Three corrugated conduits, each 42 mm across, pass over the elbow of a robot arm on their way to a tool, and need a free-turning roller that keeps them together. The roller is carried at one end only, by a ball bearing of 80 mm bore and 10 mm width set flush in a plate of 164 × 114 mm. Take the bearing's outer face as the datum: the conduits lie between 17 and 101 mm out from it, two side by side and the third in the groove on top, and must not slip off the free end. Behind the bearing lies a loose steel disc, 86 mm across, with six M4 threads on a 58 mm circle; it can only be reached by screws driven from the free end. The conduits press with roughly 100 N, in a dusty workshop. 1,500 rollers are needed a year.

At 1,500 a year a simple mould pays, so the roller is one injection moulding in ABS, with walls mostly 3.5 to 4 mm thick.

A hub 10 mm long enters the bearing. It grows from 79.96 to 80.32 mm, so it starts easily and ends tight. A shoulder 84 mm across rests on the inner ring, and six M4 screws through the hub's 4 mm floor draw the steel disc against the other side. The hollow drum is open at its free end, which lets the screws and a driver in.

The drum widens only from 84 to about 86 mm, then flares into a rim 252 mm across. Two conduits with a third in their groove stack about 78 mm high, and the rim stands about 83 mm above the drum. The brief asks for a stop at the free end only, so the inner side has no rim. With a single rim, both mould halves pull straight off and part at its edge.

100 N at 60 mm from the bearing gives 6 N m, or about 0.35 MPa in the drum. Moulding, not strength, sets the wall.

CAD program (CadQuery, mm):

```python
"""Conduit spool. A roller for the conduits; z runs from the bearing's outer face toward the free end."""

import math
import cadquery as cq

DRAFT = math.tan(math.radians(1.5))
SPOOL_BALL_BORE, SPOOL_BALL_WIDTH = 80, 10

SPOOL_R = 126
SPOOL_LENGTH = 166
SPOOL_FLOOR = 4
DISC_SCREW_R = 29
MOULDED_WALL = 3.5


def spun(profile):
    """A solid of revolution from corners (r, z), or (r, z, fillet)."""
    corners = [p[:2] for p in profile]
    section = cq.Sketch().polygon(corners + corners[:1])
    for r, z, radius in (p for p in profile if len(p) == 3):
        section = section.reset().vertices(cq.selectors.NearestToPointSelector((r, z, 0))).fillet(radius)
    return cq.Workplane("XZ").placeSketch(section.reset()).revolve(360, (0, 0, 0), (0, 1, 0))


r, end, hub = SPOOL_BALL_BORE / 2, SPOOL_LENGTH, SPOOL_BALL_WIDTH
spool = spun([(0, -hub), (r - 0.02, -hub, 1), (r + 0.16, 0), (r + 2, 0), (r + 4, end - 27, 72), (SPOOL_R, end - MOULDED_WALL), (SPOOL_R - 0.1, end, 1.5),
              (r + 0.6, end - 24, 75), (r - 1.5, 6), (r - 3.7, 2), (r - 4, SPOOL_FLOOR - hub, 2), (0, SPOOL_FLOOR - hub)])

screw_hole = cq.Solid.makeCone(2.4 - SPOOL_FLOOR * DRAFT, 2.4, SPOOL_FLOOR)
disc_screws = (
    cq.Workplane("XY", origin=(0, 0, -hub))
    .polarArray(DISC_SCREW_R, 0, 360, 6)
    .eachpoint(lambda place: screw_hole.moved(place))
)

result = spool.cut(disc_screws)
```
